- Centre of a driven wheel on a pallet shuttle; a polyurethane tyre is poured round it.
- Datum: the wheel's inner face, which bears on a 32 spacer; outward is positive.
- Axle: 25 diameter, ends at 30, with an 8 x 7 x 25 key and an M8 thread in its end. A washer 34 x 4 and a screw with an 8 high head hold the wheel on.
- Tyre: 120 outside, 6 thick, 43 wide.
- An upright rail face stands at 65, and nothing may catch on it. The ledge on which the wheel runs reaches from there in to -5.
- Behind the wheel, a fixed bearing housing of 62 diameter ends at -2.75.
- Load: up to 5 kN radial, and up to 96 N m when this wheel alone grips.
- Wheels are changed on site by hire crews.
- 800 a year.

The tyre wants a wide rim, but the axle stops at 30. So the hub is 45 wide at the rim and only 31 long at the bore, with a 50 recess in the outer face. The washer then clamps the hub and not the axle's end. Washer and screw head take 12 of the recess's 14 depth, so they stay 2 inside the rim and can't catch on the rail's face.

The recess is only 50, so that hire crews can't fit the hub back to front. A 70 one would slip over the 62 bearing housing; the tyre would then sit at -13 to 30 and hang 8 over the ledge's edge, and the screw head would stand 12 outside the rim. The 50 one still clears the 34 washer, but a reversed wheel stops against the housing, 11 short of its spacer. An M8 x 20 screw would still catch nearly 4 of the axle's thread there, and clamp the wheel to the fixed housing. So the axle's designer is asked for an M8 x 16: on a reversed wheel it ends short of the thread, and on a right one it holds 11 deep.

C45 suits the key. 96 N m at a radius of 12.5 is 7.7 kN, and on about 3 x 17 mm of key side that makes 150 MPa.

The hub is turned from bar. The recess is cut first, then the bore and the inner face in one chucking, so the wheel runs true against its spacer. The keyway is broached through. The rim is a plain 108 cylinder, 1 wider than the tyre on each side, which gives a ring mould a steel edge to seal on.

The model, in FreeCAD:

```python
"""Wheel hub."""

import FreeCAD as App
import Part
from FreeCAD import Vector

KEY = {20: (6, 6, 3.5, 2.8), 25: (8, 7, 4, 3.3), 30: (8, 7, 4, 3.3), 32: (10, 8, 5, 3.3), 40: (12, 8, 5, 3.3), 50: (14, 9, 5.5, 3.8), 70: (20, 12, 7.5, 4.9)}
WHEEL_D = 120
WHEEL_W = 45
TYRE_T = 6
JOURNAL_D = 25
HUB_L = 31
HUB_RECESS = 50  # clears the 34 washer, but not the 62 bearing housing, which stops a reversed hub


def keyway(bore, length):
    """A hub's DIN 6885 keyway toward +x."""
    width = KEY[bore][0]
    return Part.makeBox(bore / 2 + KEY[bore][3], width, length, Vector(0, -width / 2, 0))


def half_section(*corners):
    """The section of a turned piece from its corners: (diameter, z), or (diameter, z, chamfer)."""
    spots, points = [Vector(c[0] / 2, 0, c[1]) for c in corners], []
    for k, corner in enumerate(corners):
        ways = (spots[k - 1] - spots[k], spots[(k + 1) % len(spots)] - spots[k])
        points += [spots[k] + way * (corner[2] / way.Length) for way in ways] if len(corner) > 2 else [spots[k]]
    return Part.Face(Part.makePolygon(points + [points[0]]))


def make_wheel_hub():
    rim = WHEEL_D - 2 * TYRE_T
    section = half_section((JOURNAL_D, 0, 1), (rim, 0, 0.5), (rim, WHEEL_W, 0.5), (HUB_RECESS, WHEEL_W, 1), (HUB_RECESS, HUB_L), (JOURNAL_D, HUB_L, 0.5))
    hub = section.revolve(Vector(0, 0, 0), Vector(0, 0, 1), 360)
    return hub.cut(keyway(JOURNAL_D, HUB_L)).removeSplitter()


result = make_wheel_hub()
Part.show(result)
```
